- The part closes the underside of a 7.5 kg bench oven and carries its feet. Only a tool may open it.
- Datum: centre of the oven's underside, z up.
- It bears against two housing flanges, x = 180 to 200 on either side, with their undersides at z = 1.2.
- M4 threads in the flanges: x = ±188, y = 0 and ±125. The welded housing may put them 0.5 mm out of place.
- End panels have their inner faces at y = ±138.8 and reach down to z = 0.
- Four rubber feet, 30 mm in diameter, take one M4 screw each.
- An M4 earth connection is needed on the inside.
- Cooling air enters here, but only at x = 80 to 160 on each side, y = -30 to 80, where no live terminal stands above.
- A hand may add 100 N through either flange.
- 400 are needed a year.

Cut by laser from 1.21 mm DC01 and bent twice, the cover needs no dedicated tooling. Its front and rear lips rise 12 mm and stiffen the long edges. They are 356 mm long, so they pass between the flanges with 2 mm at each end. The cover is 275.6 mm deep and clears each end panel by 1 mm.

Six 5.5 mm holes give M4 screws 0.75 mm of play all round, more than the housing's 0.5 mm scatter.

The feet stand at x = ±163, y = ±117. Their edges reach x = 178, only 2 mm inside the flanges, which keeps the lever of the leaning load on the sheet short. Clinch nuts take their screws.

Forty slots of 28 x 4 mm admit air in the permitted areas, with 6 mm webs between rows. One hole takes the earth stud, and the coat is masked there.

CAD program (build123d, mm):

```python
"""Bottom cover."""

from build123d import *

CASE_W = 400
CASE_D = 280
SHEET = 1.21
BEND_R = 1.2
BODY_D, EDGE_R = CASE_D - 2 * SHEET, BEND_R + SHEET
FLANGE, LIP_H, COVER_GAP, COVER_HOLE = 20, 12, 1, 5.5
COVER_W, COVER_D, LIP_L = CASE_W - 6, BODY_D - 2 * COVER_GAP, CASE_W - 2 * FLANGE - 4
COVER_SCREWS = [(x, y) for x in (-188, 188) for y in (-125, 0, 125)]
FEET = [(x, y) for x in (-163, 163) for y in (-117, 117)]
VENT_W, VENT_L, VENT_PITCH = 4, 28, 10
COVER_VENTS = [(x, k * VENT_PITCH) for x in (-138, -100, 100, 138) for k in range(-2, 8)]  # no terminal lies over them
COVER_EARTH = (-140, 95)
CLINCH_HOLE = {3: 4.2, 4: 5.4}
STUD_D = 4
UP = (Align.CENTER, Align.CENTER, Align.MIN)


def folded(line):
    """Section of a sheet that is folded along a middle line."""
    with BuildSketch() as section:
        with BuildLine():
            FilletPolyline(*line, radius=BEND_R + SHEET / 2)
        trace(line_width=SHEET)
    return section.sketch


y, t = (COVER_D - SHEET) / 2, SHEET / 2
with BuildPart() as cover:
    with BuildSketch(Plane.YZ):
        add(folded([(-y, LIP_H), (-y, t), (y, t), (y, LIP_H)]))
    extrude(amount=LIP_L / 2, both=True)
    Box(COVER_W, COVER_D - 2 * EDGE_R, SHEET, align=UP)
    with BuildSketch():
        with Locations(*COVER_SCREWS):  # wide, for the scatter of the bent and welded case
            Circle(COVER_HOLE / 2)
        with Locations(*FEET):
            Circle(CLINCH_HOLE[4] / 2)
        with Locations(COVER_EARTH):
            Circle(STUD_D / 2)
        with Locations(*COVER_VENTS):
            SlotOverall(VENT_L, VENT_W)
    extrude(amount=SHEET, mode=Mode.SUBTRACT)

result = cover.part
```
